- Leads nitrogen, oxygen or hydrogen from an upright riser to a valve on the front of a panel.
- Datum: the panel's front face, at the centre of a 10 mm hole through it. The panel is 2 mm thick.
- Valve: a tube stub 6.35 mm outside with a 4.6 mm bore points down. It ends 18.7 mm in front of the face and 32 mm above the datum.
- Riser: 12.7 mm outside, wall 1.2 mm, axis 50 mm behind the face. A 6.4 mm hole in its front lies level with the datum.
- A shelf lies 23 mm below.
- The panel, with valves and lines on it, is slid straight back to the risers.
- Up to 21 l/min at 2 bar, or 10 bar if a regulator fails. The gas must stay clean and the joints tight for good.
- Our orbital weld head needs 7 mm of bare tube beside a seam.
- Sixteen in each machine, 192 a year.

Clean gas and lasting joints call for welded tube, without fittings that could loosen. I bend each line from 316L tube of 6.35 × 0.9 mm. It matches the valve's stub outside, and its bore of 4.55 mm is practically the same, so no step is left at the weld.

One right-angle bend is enough. Its radius of 14 mm leaves 18 mm of straight tube under the valve, more than the weld head's 7 mm. It also leaves 4.7 mm of straight tube before the panel. With a radius above 18.7 mm the bend would run into the hole.

The rear leg is straight, so all the lines on a panel enter their risers together as it slides back. It ends 4 mm short of the riser's axis. There it has just passed the riser's curved wall all round, and blocks little of the bore.

At 10 bar the wall carries 1 MPa × 4.55 / (2 × 0.9) = 2.5 MPa.

The model, in OpenSCAD:

```openscad
// Inlet line. The origin lies on the panel's front face, 226 mm above the datum; y points back, z up.

$fn = 96;

MFC_FOOT = 6;
LINE_Y = -MFC_FOOT - 12.7;
VALVE_Z = -134;
VALVE_END = 60;
INLET_Z = -226;
LINE_D = 6.35;  // 1/4 inch tube
LINE_WALL = 0.9;
LINE_BEND = 14;
SUPPLY_Y = 50;
eps = 0.01;

// A round bar along the line, its two ends lengthened by extra.
module line_bar(d, extra = 0) {
    bend_y = LINE_Y + LINE_BEND;
    bend_z = INLET_Z + LINE_BEND;

    // down from the valve
    translate([0, LINE_Y, bend_z - eps])
        cylinder(d = d, h = VALVE_Z - VALVE_END - bend_z + eps + extra);

    translate([0, bend_y, bend_z])
        rotate([90, 0, 90])
            rotate([0, 0, 180])
                rotate_extrude(angle = 90)
                    translate([LINE_BEND, 0])
                        circle(d = d);

    // across to the supply
    translate([0, bend_y - eps, INLET_Z])
        rotate([-90, 0, 0])
            cylinder(d = d, h = SUPPLY_Y - 4 - bend_y + eps + extra);
}

module inlet_line() {
    difference() {
        line_bar(LINE_D);
        line_bar(LINE_D - 2 * LINE_WALL, extra = eps);
    }
}

inlet_line();
```
